Each pivot of our hydraulic arm turns in two roller bearings, one in each side plate. The bearings are wider than the plates. Design the part that houses the end that sticks out, on the side without an encoder.

All distances are from the side plate's outer face. The bearing is 75 mm outside and 45 mm inside, and stands 18.5 mm out. Its outer ring must be held tight and kept from walking outward, also at 60 °C. The pin through it ends at 19 mm. The plate has six M6 threads, 13 mm deep, on a 90 mm circle, and is rounded off at 55 mm from the axis.

A separate lid closes the outer end, so that the bearing can be greased. It has a 65.9 mm spigot, 2 mm deep, and uses the same six screws; under their heads it is 3.5 mm thick.

The bearing carries up to 50 kN, most of it straight into the plate. Twenty a year.

With the plate taking most of the load, this is a ring that grips the bearing's outer half. It is turned from 6061-T6 and drilled in a jig.

The seat is 74.96 mm wide and 18.5 mm deep. That is 0.04 mm tight on the steel ring, because aluminium grows faster than steel and the fit must still grip at 60 °C. Behind the seat the bore narrows to 66 mm. The shoulder keeps the ring from walking out, and the same bore centres the lid.

The outside is 108 mm, just within the plate's rounded end, and steps down to 104 mm. Six plain 6.6 mm holes run right through, with 4.2 mm of wall left between them and the seat.

At 32 mm high, the cover leaves 11 mm for grease between the pin's end and the lid. It also suits a stock screw: an M6 x 45 passes lid and cover and still has 9.5 mm in the plate.

The part in FreeCAD (millimetres):

```python
"""Pivot end cover."""

import FreeCAD as App
import Part
from FreeCAD import Vector
from math import cos, radians, sin

Z = Vector(0, 0, 1)
CLEAR = {3: 3.4, 4: 4.5, 5: 5.5, 6: 6.6, 8: 9, 10: 11, 12: 13.5, 16: 17.5, 20: 22}
LEAD_IN = 0.5
WARM_FIT = 0.0005  # interference of a steel ring in aluminium, over its diameter: still tight at 60 C
SIXTHS = range(0, 360, 60)
NOSE_OUT = 86.5
PIVOT_BEARING = (45, 75, 40)
PIVOT_SCREW_R = 45
COLLAR_D = 108
END_COVER_H = 32
COLLAR_BORE = 66
SIDE_END = 108


def polar(r, angle):
    return r * cos(radians(angle)), r * sin(radians(angle))


def circle_of(r, angles, z=0):
    return [Vector(*polar(r, a), z) for a in angles]


def turn(points):
    """Revolves corners (diameter, z) or (diameter, z, chamfer) about z."""
    corners = []
    for before, p, after in zip([points[-1], *points], points, [*points[1:], points[0]]):
        here = Vector(p[0] / 2, 0, p[1])
        if len(p) > 2:
            for q in (before, after):
                corners.append(here + (Vector(q[0] / 2, 0, q[1]) - here).normalize() * p[2])
        else:
            corners.append(here)
    face = Part.Face(Part.makePolygon([*corners, corners[0]]))
    return face.revolve(Vector(0, 0, 0), Z, 360)


def drill(shape, points, along, d, depth):
    return shape.cut([Part.makeCylinder(d / 2, depth, p, along) for p in points])


def warm_seat(outer):
    """The bore for a bearing's outer ring in aluminium."""
    return outer - round(WARM_FIT * outer, 2)


def bearing_recess():
    """Corners of the seat in which the cover grips the bearing's outer half, and keeps its ring in"""
    seat, deep = warm_seat(PIVOT_BEARING[1]), NOSE_OUT + PIVOT_BEARING[2] - SIDE_END
    return [(COLLAR_BORE, deep), (seat, deep), (seat, 0, LEAD_IN), (COLLAR_D, 0, LEAD_IN)]


cover = turn([*bearing_recess(), (COLLAR_D, 14), (COLLAR_D - 4, 16), (COLLAR_D - 4, END_COVER_H, LEAD_IN), (COLLAR_BORE, END_COVER_H, LEAD_IN)])
cover = drill(cover, circle_of(PIVOT_SCREW_R, SIXTHS, END_COVER_H), -Z, CLEAR[6], END_COVER_H)

result = cover
Part.show(result)
```
